- Closes the motor end of a sealed linear slide and carries all its connections.
- Datum: middle of the bottom edge, seen from outside; x to the right, z up.
- The body behind it is 100 wide up to z 27, then 105 wide up to z 64.
- Body threads: M4 at (±48, 59.5) and (±41.5, 6.5).
- Three connectors with M16 x 1.5 bodies at (−16, 14) and (±16, 41); an M5 hose fitting at (16, 14). The connector at (16, 41) brings in the motor's 200 V; its earth pin is wired to the body, which is anodised.
- Inside, a sliding anchor tensions a sealing strip with up to 15 N. It is guided on two 5 mm dowels at (±15.5, 59), drawn by two M3 screws at (±8, 59) and locked by an M4 set screw at (0, 59).
- The outside is wiped down in a clean room, so screw heads must not stand proud.
- 300 a year.

Connectors, dowels and set screw all need thread or grip in the plate itself, so it is 8 mm 6061-T6, milled and anodised. That gives the M16 x 1.5 connectors more than five turns.

The outline follows the body, with the step at z 27. The upper M4 screws sit only 4.5 mm from two edges. A closed counterbore of 8 mm diameter would leave a 0.5 mm skin there, so these two are open corner notches. All four M4 seats are 4 deep, which brings the heads flush.

The anchor's draw screws sink 5 mm and still have 3 mm under the head. Its dowels are pressed into reamed 4.98 holes, so the anchor slides on them while its setting stays with the plate when that comes off.

The plate's anodising insulates it from the earthed body, so without an earth of its own a loose 200 V wire behind it could make it live. Its inner face therefore has an M4 thread, 5 deep, at (32, 32), for a second lead from the connector's earth pin. This lead stays connected when the plate comes off. The thread and a 10 mm circle of the face round it are masked from the anodising, so that the lug sits on bare metal. The tap drill's point stops 1 mm short of the outer face, which stays closed. The wiring's designer is asked for the lead, as thick as the one to the body, with an M4 ring lug, a washer and an M4 x 6 screw.

The part in OpenSCAD (millimetres):

```openscad
// Drive end plate.

$fn = 96;
eps = 0.01;

CLEAR_3 = 3.4;
CLEAR_4 = 4.5;
COUNTERBORE_3 = 6;
COUNTERBORE_4 = 8;
LEAD_IN = 0.3;
GRIP_D = 4.98;
BODY_W = 105;
BODY_H = 64;
SHOULDER_R = 4.5;
STEP_Z = 27;  // lower edge of the side covers
BASE_W = 100;
BASE_R = 5;
PORT_AT = [BODY_W / 2 - SHOULDER_R, BODY_H - SHOULDER_R];
PLATE_T = 8;
PLATE_SINK = 4;
STEP_R = 1.5;  // inside corner under the side cover
DRIVE_LOW_SCREW = [41.5, 6.5];  // below the motor's way out
PLUG_THREAD = 16;
PLUG_X = 16;
PLUG_Z = [14, 41];
POWER_AT = [-PLUG_X, PLUG_Z[1]];
ENCODER_AT = [PLUG_X, PLUG_Z[1]];
SUCTION_AT = [-PLUG_X, PLUG_Z[0]];
SIGNAL_AT = [PLUG_X, PLUG_Z[0]];
ANCHOR_H = 10;
ANCHOR_SCREW_X = 8;
ANCHOR_SINK = 5;
ANCHOR_DOWEL_X = 15.5;
ANCHOR_Z = BODY_H - ANCHOR_H / 2;

// The point on the +x side and its mirror image.
function both_sides(p) = [p, [-p[0], p[1]]];

// Sets holes into the end face at y; way is the side that the face looks to.
module on_end(points, y, way) {
    for (p = points)
        translate([p[0], y, p[1]])
            rotate([-90 * way, 0, 0])
                children();
}

// Holes go down from z = 0.
module plain_hole(d, depth, lead_in = 0) {
    translate([0, 0, -depth - eps])
        cylinder(d = d, h = depth + 2 * eps);
    if (lead_in > 0)
        translate([0, 0, -lead_in])
            cylinder(r1 = d / 2, r2 = d / 2 + lead_in + eps, h = lead_in + eps);
}

module counterbored_hole(d, big, sink, depth) {
    plain_hole(d, depth);
    translate([0, 0, -sink])
        cylinder(d = big, h = sink + eps);
}

module end_plate_outline() {
    offset(r = -STEP_R) offset(delta = STEP_R) {
        hull() {
            for (s = [1, -1])
                translate([s * (BASE_W / 2 - BASE_R), BASE_R])
                    circle(r = BASE_R);
            translate([-BASE_W / 2, BASE_R])
                square([BASE_W, STEP_Z]);
        }
        hull() {
            translate([-BODY_W / 2, STEP_Z])
                square([BODY_W, BODY_H - SHOULDER_R - STEP_Z]);
            for (p = both_sides(PORT_AT))
                translate(p)
                    circle(r = SHOULDER_R);
        }
    }
}

// The open counterbore of an upper screw.
module corner_notch() {
    offset(r = COUNTERBORE_4 / 2)
        translate(PORT_AT)
            square(20);
}

// Its inner face lies at y = 0, its outer face toward -y.
module end_plate(low_screw) {
    difference() {
        rotate([90, 0, 0])
            linear_extrude(PLATE_T)
                end_plate_outline();
        for (s = [0, 1])
            mirror([s, 0, 0])
                translate([0, PLATE_SINK - PLATE_T, 0])
                    rotate([90, 0, 0])
                        linear_extrude(PLATE_SINK + eps)
                            corner_notch();
        on_end(both_sides(PORT_AT), -PLATE_T, -1)
            plain_hole(CLEAR_4, PLATE_T);
        on_end(both_sides(low_screw), -PLATE_T, -1)
            counterbored_hole(CLEAR_4, COUNTERBORE_4, PLATE_SINK, PLATE_T);
    }
}

DRIVE_PLATE_PLUGS = [for (p = [POWER_AT, ENCODER_AT, SIGNAL_AT]) [-p[0], p[1]]];  // the places above are as seen from inside
DRIVE_PLATE_SUCTION = [[-SUCTION_AT[0], SUCTION_AT[1]]];
DRIVE_PLATE_EARTH = [[32, 32]];  // as seen from outside, beside the power connector

difference() {
    end_plate(DRIVE_LOW_SCREW);
    on_end(both_sides([ANCHOR_SCREW_X, ANCHOR_Z]), -PLATE_T, -1)
        counterbored_hole(CLEAR_3, COUNTERBORE_3, ANCHOR_SINK, PLATE_T);
    on_end([[0, ANCHOR_Z]], -PLATE_T, -1)
        plain_hole(4, PLATE_T);
    on_end(both_sides([ANCHOR_DOWEL_X, ANCHOR_Z]), -PLATE_T, -1)
        plain_hole(GRIP_D, PLATE_T, LEAD_IN);
    // M16 x 1.5 for M12 panel plugs
    on_end(DRIVE_PLATE_PLUGS, -PLATE_T, -1)
        plain_hole(PLUG_THREAD, PLATE_T);
    // M5 suction port
    on_end(DRIVE_PLATE_SUCTION, -PLATE_T, -1)
        plain_hole(5, PLATE_T);
    // M4 earth thread in the inner face, 5 deep, with its tap drill's run-out; masked from anodising with 10 mm of the face round it
    on_end(DRIVE_PLATE_EARTH, 0, 1)
        rotate_extrude()
            polygon([[0, eps], [2, eps], [2, -5], [1.65, -5], [1.65, -6.4], [0, -7]]);
}
```
